Round the foot of a driverless vehicle, 636 mm wide and 800 mm long with corners of 66 mm radius, runs a skirt that carries a stick-on rubber switching edge 18 mm high. One piece is needed for each half of the vehicle, 100 a year. It has the room between 25 mm above the ground and the cover's lower edge at 90 mm. Lugs with M5 threads, 63 mm up, lie 3 mm inside the outline: two on the nose at ±110 mm from the centreline, and one on each flank 112 mm from the vehicle's middle. The edge's 8 mm socket passes inward 70 mm from the centreline, 43 mm up. Behind the nose a safety scanner looks out over the skirt, through a slot 300 mm wide in the cover; its window begins 93 mm up. At creep speed, 0.1 m/s, the 244 kg vehicle can touch things with 1.2 J, and feet will kick the skirt daily.

The switching edge needs a firm, smooth backing that follows the corners, and kicks rule out thin plastic. A single strip of 3 mm S235, 56 mm high, is laser-cut flat and its two corners are rolled to 63 mm inside radius. That makes a U with no joint on the nose, where contact is most likely. White powder coat finishes it.

The legs stop 1 mm short of the vehicle's middle, so two bands meet with a 2 mm gap that takes up tolerance in the rolling. The four screw holes are 6 mm for M5 screws for the same reason. A 9 mm hole lets the edge's socket through.

The 3 mm thickness fills the space between the lugs and the outline, so the band lies flat on them without spacers. The nose's top edge has a step, 420 mm long and 16 mm deep. It lowers the edge to 74 mm, 19 mm below the scanner's window.

The part in CadQuery (millimetres):

```python
"""Band. The origin is on the nose's outer face, on the centreline and 62 mm above the ground; y points down, and z to the vehicle's middle."""

import cadquery as cq

BASE_W, BASE_L, BASE_R = 636, 800, 66
BAND_Z, BAND_T, BUMPER, BAND_STEP = (34, 90), 3, (8, 18), (420, 16, 6)  # the band steps down across the nose: width, depth, corner
EDGE_SOCKET = (70, 8, 12)  # the bumper is a switching edge; its M8 socket: place, diameter, length; 9 stand inside the band, and the plug takes 7
HALF_GAP = 1
BAND_SCREW_Z = 63
BAND_SCREW_X = 110
BAND_SCREW_Y = 112

BAND_H = BAND_Z[1] - BAND_Z[0]


def bent_block(inset):
    """The block within the band's outer face, inset at the nose and the sides, with its bends rounded."""
    return (
        cq.Workplane("XY", origin=(0, 0, inset))
        .box(BASE_W - 2 * inset, BAND_H, BASE_L / 2 - HALF_GAP - inset, centered=(True, True, False))
        .edges("|Y and <Z")
        .fillet(BASE_R - inset)
    )


SCREW_Y = sum(BAND_Z) / 2 - BAND_SCREW_Z
BUMPER_SEAT_Y = (BAND_H - BUMPER[1]) / 2  # in the band's frame

step = (
    cq.Workplane("XY")
    .center(0, -BAND_H / 2)
    .rect(BAND_STEP[0], 2 * BAND_STEP[1])
    .extrude(BAND_T)
    .edges("|Z")
    .fillet(BAND_STEP[2])
)
nose_screws = (
    cq.Workplane("XY")
    .pushPoints([(s * BAND_SCREW_X, SCREW_Y) for s in (1, -1)])
    .circle(3)
    .extrude(BAND_T)
)
side_screws = (
    cq.Workplane("YZ")
    .center(SCREW_Y, BASE_L / 2 - BAND_SCREW_Y)
    .circle(3)
    .extrude(BASE_W / 2, both=True)
)
socket = (
    cq.Workplane("XY")
    .center(EDGE_SOCKET[0], BUMPER_SEAT_Y)
    .circle(EDGE_SOCKET[1] / 2 + 0.5)
    .extrude(BAND_T)
)

result = (
    bent_block(0)
    .cut(bent_block(BAND_T))
    .cut(step)
    .cut(nose_screws)
    .cut(side_screws)
    .cut(socket)
)
```
